This cover goes over the electronics bay on the left of a small fighting robot. Inside are a circuit board and a 2.4 GHz receiver whose aerial must work through the cover. The driver wants to see into the bay.

Take x rearward from the front axle, y outward from the centre plane and z up from the floor. The head's side plate is at y 24. A 6 mm strut crosses at x 111, z 89. The floor of the bay is a tray with its top at z 34.5 and its outer edge at y 99.5; it has 3.6 mm holes at x 160 and 197, y 94. A wheel pod's plate begins at y 101.5. The aerial reaches y 66 at z 78.

Stay ahead of x 260. The cover takes shoves, not cuts, and must come off quickly. One a year.

Radio and light must pass, which rules out metal. Ribbed translucent polypropylene, 0.6 mm thick, does both and springs back after a shove. It is laser-cut flat and bent hot over forms.

The top panel starts beside the head at y 26.5, z 109.5 and falls outward at 18 degrees, well above the aerial. Three bends of 24 degrees, with 7 mm flats between, turn it into the side wall: 18 + 72 = 90 degrees, so that wall stands upright. It comes down at about y 99, inside the pod's plate, and ends just above the tray's edge. Three small bends also make a softer shoulder than one sharp fold.

A front flap bends down 27 degrees toward the strut, and a rear wall bends down 99 degrees to close the back.

All fixing is by cable ties through 3.6 mm holes: one in the front flap for the strut, two low in the side for the tray, and a pair that ties the side to the rear wall at their open corner.

CAD program (build123d, mm):

```python
"""Left rear cover, drawn with its top panel flat: x runs rearward and outward is -y.

The origin is the panel's front corner beside the head, which sits at x 158, y 26.5, z 109.5 in the robot.
There the panel falls 18 degrees outward and 2 degrees to the rear, which levels the cover's lower edge.
"""

import math
from collections import namedtuple
from build123d import *

Panel = namedtuple("Panel", "outline flanges holes", defaults=((), ()))
Flange = namedtuple("Flange", "edge angle radius panel")
COVER_T = 0.6
RIB_PITCH, RIB_GROOVE, REAR_RIB_ANGLE = 2, (0.8, 0.1), 45  # the sheet is bought embossed; its ribs lie at 45 degrees to the side's bends
TIE_HOLE = 3.6
REAR_SIDE = Panel([(94, 39.9), (3, 36.7)], (), [(14.5, 6.5, TIE_HOLE), (47.7, 33.1, TIE_HOLE), (84.5, 34.3, TIE_HOLE)])
REAR_COVER = Panel(
    [(0, 0), (-20, -65), (85, -65), (40, 0)],
    [Flange(0, 27, 10, Panel([(62, 11), (57.5, 11), (48, 30), (33, 25), (-4, 13)], (), [(2.5, 6.5, TIE_HOLE)])),
     Flange(1, 24, 4, Panel([(94, 7), (-3, 7)], [Flange(2, 24, 4, Panel([(93, 7), (-1, 7)], [Flange(2, 24, 4, REAR_SIDE)]))])),
     Flange(2, 99, 2, Panel([(86, 16), (92, 48), (22.3, 67.8)], (), [(78, 19.5, TIE_HOLE)]))])


def holes(d, *places):
    with BuildSketch() as sketch:
        with Locations(*places):
            Circle(d / 2)
    return sketch.sketch


def corners(panel, edge=None):
    return list(panel.outline) if edge is None else [(0, 0), (edge, 0), *panel.outline]


def unfolded(panel, grain, plane=Plane.XY, edge=None):
    """Each panel with its plane and corners, and each bend with its section and axis; the ribs run along the grain's x."""
    outline = corners(panel, edge)
    yield panel, grain, plane, outline
    for flange in panel.flanges:
        a, b = (plane.from_local_coords(outline[k % len(outline)]) for k in (flange.edge, flange.edge + 1))
        axis, up = Axis(b - plane.z_dir * flange.radius, a - b), plane.z_dir * COVER_T
        yield flange, grain, Face(Wire.make_polygon([a, b, b + up, a + up])), axis
        way, normal = (v.rotate(Axis((0, 0, 0), axis.direction), -flange.angle) for v in (grain.x_dir, plane.z_dir))
        bent = Plane(grain.origin.rotate(axis, -flange.angle), way, normal)
        yield from unfolded(flange.panel, bent, Plane(axis.position + normal * flange.radius, axis.direction, normal), (a - b).length)


def ribbed(shape, grain):
    """A panel, or a bend's section, less the fine grooves between the sheet's ribs."""
    (width, depth), box = RIB_GROOVE, grain.to_local_coords(shape).bounding_box()
    with BuildPart() as grooves:
        with BuildSketch(Plane(grain.from_local_coords((box.min.X - 1, 0, COVER_T)), grain.y_dir, grain.x_dir)):
            with Locations(*[(k * RIB_PITCH, 0) for k in range(math.floor(box.min.Y / RIB_PITCH), math.ceil(box.max.Y / RIB_PITCH) + 1)]):
                Polygon((0, -depth), (width, depth), (-width, depth), align=None)
        extrude(amount=box.size.X + 2)
    return shape - grooves.part


cover = REAR_COVER
rib_angle = REAR_RIB_ANGLE

with BuildPart() as sheet:
    for feature, grain, place, lines in unfolded(cover, Plane((0, RIB_PITCH / 4, 0)).rotated((0, 0, rib_angle))):
        if isinstance(feature, Flange):
            revolve(ribbed(place, grain), Axis(lines.position, -lines.direction), feature.angle)
            continue
        with BuildSketch(place):
            Polygon(*lines, align=None)
            for u, v, d in feature.holes:
                add(holes(d, (u, v)), mode=Mode.SUBTRACT)
        add(ribbed(extrude(amount=COVER_T, mode=Mode.PRIVATE), grain))

result = sheet.part
```
